In the sealed head of a pool robot, a pump motor stands on a plastic floor 2.5 mm thick with water underneath. Something must hold the motor, stiffen that floor and take the motor's heat to the water.

Datum: the motor's axis, x forward.

- Room: a round, dry chamber, 146.6 mm across, with a 0.7 mm radius round its floor.
- Motor: 13 mm centring boss; two M3 face threads at (0, ±12.5).
- A trim weight with an M3 thread stands at (-38, 0).
- Four 2.9 mm screws pass through to the floor at (-16, ±46) and (34, ±31).
- Six bosses, about 8 mm across, come down to the floor at (±52, ±41.5) and (0, ±69). From the axis of each, a rib reaches 10 mm toward the middle, 3.3 mm above the floor.
- The underside must lie flat on the floor.
- Loads: water pressure of 29 kPa from below; 6 W of heat.
- 30,000 a year.

Stiffness and heat flow both call for metal, and the chamber is dry, so galvanised sheet is enough. Thirty thousand a year pays for a progressive die that pierces, countersinks, notches and blanks the plate.

It is a disc 145 mm across and 3 mm thick, nearly filling the room. It backs the plastic floor almost to the wall and spreads 6 W over about 160 cm², instead of leaving the heat under the motor's face.

Six notches, 9.5 mm wide and open at the rim, clear the bosses. The bosses' ribs end 0.3 mm above the plate: they catch it when the water lifts the floor, and take over the load. A 13.2 mm hole lets the motor's boss pass through to centre itself in the floor below.

The screws for motor and weight come from underneath. Their three holes are countersunk to 6.8 mm, so the heads sink in and the plate lies flat. The four holes for the floor screws are plain, 3.4 mm.

CAD program (build123d, mm):

```python
"""Motor plate. Lies on the floor of the dry room: it takes the water's pressure off that floor, and spreads the motor's heat over it.."""

import math
from build123d import *

RIB_DRAFT = 0.6
HEAD_SCREWS = [(x, s * y) for x, y in ((52, 41.5), (0, 69), (-52, 41.5)) for s in (-1, 1)]
MOTOR_BOSS = (13, 4.5)
MOTOR_SCREW_Y = 12.5
MOTOR_PLATE_R, MOTOR_PLATE_T, NOTCH_W, NOTCH_TO_R, PLATE_HOLE_D, SINK_D = 72.5, 3, 9.5, 71, 3.4, 6.8  # for ISO 10642 M3 screws
CARRIER_SCREWS = [(x, s * y) for x, y in ((-16, 46), (34, 31)) for s in (-1, 1)]
WEIGHT_X = -38


def tan(angle):
    return math.tan(math.radians(angle))


def rod(start, end, d, draft=0.0):
    """A cylinder, or a cone that has the diameter d at its start and narrows by the draft."""
    way = Vector(end) - Vector(start)
    foot = Plane(start, z_dir=way)
    return Solid.make_cone(d / 2, d / 2 - way.length * tan(draft), way.length, foot) if draft else Solid.make_cylinder(d / 2, way.length, foot)


def peg(x, y, z0, z1, d, draft=RIB_DRAFT):
    return rod((x, y, z0), (x, y, z1), d, draft)


def plate_notches():
    """The ends of the slots that clear the housing's six bosses."""
    return [((x, y), tuple(v * NOTCH_TO_R / math.hypot(x, y) for v in (x, y))) for x, y in HEAD_SCREWS]


SUNK_SCREWS = [(0, -MOTOR_SCREW_Y), (0, MOTOR_SCREW_Y), (WEIGHT_X, 0)]

with BuildPart() as plate:
    with BuildSketch():
        Circle(MOTOR_PLATE_R)
        Circle(MOTOR_BOSS[0] / 2 + 0.1, mode=Mode.SUBTRACT)
        for start, end in plate_notches():
            SlotCenterPoint((Vector(start) + Vector(end)) / 2, end, NOTCH_W, mode=Mode.SUBTRACT)
        with Locations(*SUNK_SCREWS, *CARRIER_SCREWS):
            Circle(PLATE_HOLE_D / 2, mode=Mode.SUBTRACT)
    extrude(amount=MOTOR_PLATE_T)
    add([peg(x, y, 0, (SINK_D - PLATE_HOLE_D) / 2, SINK_D, 45) for x, y in SUNK_SCREWS], mode=Mode.SUBTRACT)

result = plate.part
```
